Behind a motor's rear bearing, 28 mm across, a plate has to clamp the outer ring and carry an optical encoder whose disc runs 1.4 mm from its sensor's board, and the disc's hub 0.4 mm from it; 30,000 a year are needed. From the housing's rear face as datum the bearing stands 1.7 mm proud, the housing offers three M2.5 threads at 17 mm radius (100°, 220°, 340°), and the encoder's base lies flat at 4.2 mm, centred by a 25 mm pilot 1.5 mm long and held by three M2 screws at 17.3 mm radius (40°, 160°, 280°). The encoder's seat must lie within 0.03 mm of its height over the bearing, the axial load is 128 N, and a steel cup of 41.6 mm bore surrounds everything.

The encoder should follow the bearing, not the housing. The plate therefore has a 28.02 mm recess, 1.5 mm deep, that centres it on the bearing's outer ring and leaves 0.2 mm to the housing, so the screws always clamp the bearing.

What sets the disc's gap is the 2.5 mm web between recess floor and encoder seat. Recess and bore are turned in one chucking, and the seat is then faced from the recess's floor to hold 0.03 mm. The 25 mm bore leaves a lip 1.5 mm wide over the outer ring and takes the encoder's pilot.

It is a ring 41 mm across and 4 mm thick, blanked from S355 strip before turning. Steel is stiff under the clamp and holds the M2 threads over the full 4 mm. The axial load is only 43 N a screw. The M2.5 screws are countersunk, so that the encoder's base can lie flat over them. Countersinks of 5.6 mm would bring a full 5.6 mm head just flush, and a thread that is off its 2.9 mm hole by the 0.2 mm of play would lift the head 0.2 mm proud. The countersinks are therefore 6 mm, which sets the heads 0.2 mm deeper, so that even such a head comes no higher than flush, and still leaves 0.5 mm to the rim.

The model, in CadQuery:

```python
"""Bearing plate. Clamps the rear bearing's outer ring, on which its recess centres it, and carries the encoder.
The encoder's seat is faced from the recess's floor, since the web between them sets the code disc's gap.
Z runs rearward from the plate's front face, which lies 0.2 mm behind the housing's rear face."""

from math import cos, radians, sin
import cadquery as cq

LEAD_IN = 0.3
CLEAR_M25 = 2.9
SINK_M25 = 6  # sets a full 5.6 head 0.2 deep, which takes up the play of the screw in its hole
REAR_BEARING = (12, 28, 8, 17.1)
SEAT_PLAY = 0.01
CLAMP_RECESS = 1.5
CLAMP_ANGLE = 100
CLAMP_R = 17
CLAMP_D, CLAMP_BORE, CLAMP_T = 41, 25, 4
ENCODER_ANGLE = 40
ENCODER_POST_R = 17.3
THIRDS = (0, 120, 240)


def polar(r, angle):
    return r * cos(radians(angle)), r * sin(radians(angle))


def three_fold(r, angle):
    return [polar(r, angle + a) for a in THIRDS]


CLAMP_SCREWS, ENCODER_POSTS = three_fold(CLAMP_R, CLAMP_ANGLE), three_fold(ENCODER_POST_R, ENCODER_ANGLE)


def clamp_bore():
    recess_r, r = REAR_BEARING[1] / 2 + SEAT_PLAY, CLAMP_BORE / 2
    return [(recess_r + LEAD_IN, 0), (recess_r, LEAD_IN), (recess_r, CLAMP_RECESS), (r, CLAMP_RECESS), (r, CLAMP_T)]


plate = (
    cq.Workplane("XZ")
    .polyline([*clamp_bore(), (CLAMP_D / 2, CLAMP_T), (CLAMP_D / 2, 0)])
    .close()
    .revolve(360, (0, 0, 0), (0, 1, 0))
    .faces(">Z")
    .workplane(origin=(0, 0, CLAMP_T))
    .pushPoints(CLAMP_SCREWS)
    .cskHole(CLEAR_M25, SINK_M25, 90)
    .faces(">Z")
    .workplane(origin=(0, 0, CLAMP_T))
    .pushPoints(ENCODER_POSTS)
    .hole(2)
)

result = plate
```
